A microscope looks down through the roof of a dark box. The opening round it is closed by two flat halves: a stainless slide 2 mm thick on the left, and your fixed cover on the right.

All sizes are from the microscope's axis. Its barrel is 82 mm in diameter and moves only up and down. The slide's edge meets yours on a line through the axis, running front to back.

The cover lies on a flat frame. The frame's opening ends 112 mm to the right, 107 mm in front and 212 mm behind; its right bar is 28 mm wide. Along front and rear run the slide's guides, with inner faces at 121 and 226 mm. Their lips reach 6 mm inward, 2.3 mm above the frame.

A foam seal, 6 mm thick, will be glued under your edge to grip the barrel. The cover has no safety switch, so it must not come off without a tool, but service staff do remove it. It bears no load beyond a resting hand. Yearly quantity 100.

What matters here is a close fit round the barrel and along the slide, and a flat plate gives both. It is laser-cut from 2 mm 5052 aluminium and painted matt against reflections. The thickness matches the slide's and fits under the guides' lips, which are 2.3 mm above the frame.

The plate measures 140 × 346 mm. That leaves 0.5 mm to each guide, while the lips lap its front and rear edges by 5.5 mm and hold them down. So two M4 screws in the frame's right bar are enough, and they make a tool necessary.

The left edge is straight, with square corners, so that the slide closes against it. In it is one half of an 86 mm hole. This leaves 2 mm round the barrel, so metal never touches the microscope, and the foam below bridges the gap.

CAD program (build123d, mm):

```python
"""Hatch cover: x from the microscope's axis, y from the dark box's front face (the axis lies at y = 225), z from the frame's top."""

from build123d import *

UP = (0, 0, 1)
CUT = Mode.SUBTRACT


def grid(xs, ys, zs=(0,)):
    return [(x, y, z) for x in xs for y in ys for z in zs]


def span(size, middle=0):
    return (middle - size / 2, middle + size / 2)


CLEAR = {3: 3.4, 4: 4.5, 5: 5.5, 6: 6.6, 8: 9, 10: 11}
BOX_D = 560
PROBE_X, PROBE_Y = 0, -55  # under the microscope
HATCH_XS = (-325, 140)
HATCH_YS = (90, 465)
SCOPE_HOLE_AT, SCOPE_HOLE_D = (PROBE_X, BOX_D / 2 + PROBE_Y, 0), 86
SLIDE_T = 2
GUIDE_W = 20
GUIDE_LIP = 6
COVER_YS = (HATCH_YS[0] + GUIDE_W - GUIDE_LIP + 0.5, HATCH_YS[1] - GUIDE_W + GUIDE_LIP - 0.5)
COVER_SCREWS = grid([HATCH_XS[1] - 12], span(280, sum(HATCH_YS) / 2))


def facing(at, way=UP, x=None):
    """The place at a point whose z axis looks the given way."""
    return Location(Plane(Vector(*at), x_dir=x, z_dir=way))


def block(xs, ys, zs, r=0, along=Axis.Z, mode=Mode.ADD):
    """A box between limits, its edges along one axis rounded."""
    with BuildPart(mode=Mode.PRIVATE) as box:
        with Locations((sum(xs) / 2, sum(ys) / 2, sum(zs) / 2)):
            Box(abs(xs[1] - xs[0]), abs(ys[1] - ys[0]), abs(zs[1] - zs[0]))
        if r:
            fillet(box.edges().filter_by(along), r)
    add(box.part, mode=mode)


def bosses(d, points, way, length, mode=Mode.ADD):
    with Locations(*[facing(p, way) for p in points]):
        Cylinder(d / 2, length, align=(Align.CENTER, Align.CENTER, Align.MIN), mode=mode)


def holes(d, points, way, depth):
    bosses(d, points, way, depth, CUT)


with BuildPart() as cover:
    block((PROBE_X, HATCH_XS[1]), COVER_YS, (0, SLIDE_T))
    holes(SCOPE_HOLE_D, [SCOPE_HOLE_AT], UP, SLIDE_T)
    holes(CLEAR[4], COVER_SCREWS, UP, SLIDE_T)

result = cover.part
```
